A gimbal motor's stator core, about 8 mm high, is a glued stack of this sheet, and 1,500 motors a year use 34,500 of them. From the motor's axis outward, the sheet slips over a 41.9 mm hub with a 9.4 mm wide keyway open toward the axis, holds there a plastic pin header 2 mm thick and 6 mm wide centred at 19.4 mm, carries 24 coils of 150 turns (wire 0.225 mm over its enamel, slot walls coated 0.2 mm), and faces 22 magnet poles turning at 31.4 mm radius. Each tooth of the stack carries 38 µWb, reversing at up to 88 Hz.

The field goes through up to 88 cycles a second, so the core is thin electrical steel, 0.35 mm M270-35A, and this number of sheets pays for a progressive die.

The outside is 62 mm, for a 0.4 mm air gap. Teeth 3 mm wide carry 38 µWb / (3 x 8 mm) = 1.6 T, near what the steel takes well; the 2 mm yoke carries half that flux. A slot of about 26 mm² holds two coil sides of 150 x 0.225² = 7.6 mm² each, plus the coating. Its mouth is 1.8 mm, so 1.4 mm stays open for the wire after coating.

The bore is 42 mm, which leaves 0.05 mm for glue. A key 9.2 mm wide fixes the angle. It is forked by a 6.1 mm slot, whose two prongs hold the header, so the winding's plug needs no bracket. The slot corners are rounded to 0.25 mm for the die.

The model, in CadQuery:

```python
"""Lamination."""

import math
import cadquery as cq

BOND = 0.05  # glue line
GLUE_PLAY = 2 * BOND
STATOR_D = 62
SLOTS = 24
SHEET_T = 0.35
CORE_BORE_D = 42
ROOT_R, SHOE_R = 23, 29.7
TOOTH_W, SLOT_MOUTH = 3, 1.8
DIE_R = 0.25
KEY_W, KEY_H = 9.2, 1.6  # a forked key, which holds the winding's header
SLOT_ANGLE = 360 / SLOTS
PIN_X = 19.4
PIN_PITCH = 2
FORK_X = PIN_X + PIN_PITCH / 2 + BOND
PHASES = 3
HEADER_L = PHASES * PIN_PITCH
FORK_W = HEADER_L + GLUE_PLAY


def polar(radius, angle):
    return radius * math.cos(math.radians(angle)), radius * math.sin(math.radians(angle))


def turned(point, angle):
    c, s = polar(1, angle)
    return point[0] * c - point[1] * s, point[0] * s + point[1] * c


def slot_outline(inset=0.0):
    """One slot about +x, open past the rim; inset is what a coat takes from its walls."""
    half, mouth = SLOT_ANGLE / 2, SLOT_MOUTH / 2 - inset
    flank, shoe = TOOTH_W / 2 + inset, SHOE_R - inset
    c, s = polar(1, half)
    side = [turned((ROOT_R + inset, flank), -half), turned((shoe, flank), -half), ((shoe - mouth * s) / c, -mouth), (STATOR_D / 2 + 2 * DIE_R, -mouth)]
    return side + [(x, -y) for x, y in reversed(side)]


slot = cq.Workplane("XY").polyline(slot_outline()).close().extrude(SHEET_T).edges("|Z").fillet(DIE_R)
slots = (
    cq.Workplane("XY")
    .polarArray(0, SLOT_ANGLE / 2, 360, SLOTS)
    .eachpoint(lambda loc: slot.val().moved(loc))
)
key = (
    cq.Workplane("XY")
    .center(CORE_BORE_D / 2, 0)
    .rect(2 * KEY_H, KEY_W)
    .extrude(SHEET_T)
    .edges("|Z")
    .fillet(DIE_R)
)
fork = cq.Workplane("XY").rect(2 * FORK_X, FORK_W).extrude(SHEET_T).edges("|Z").fillet(DIE_R)

lamination = (
    cq.Workplane("XY")
    .circle(STATOR_D / 2)
    .circle(CORE_BORE_D / 2)
    .extrude(SHEET_T)
    .cut(slots)
    .union(key)
    .cut(fork)
)

# the fork's mouth
tip_x = CORE_BORE_D / 2 - KEY_H
lamination = (
    lamination.edges("|Z")
    .edges(cq.selectors.BoxSelector((tip_x - 0.1, -FORK_W / 2 - 0.1, -1), (tip_x + 0.1, FORK_W / 2 + 0.1, 1)))
    .fillet(DIE_R)
)

result = lamination
```
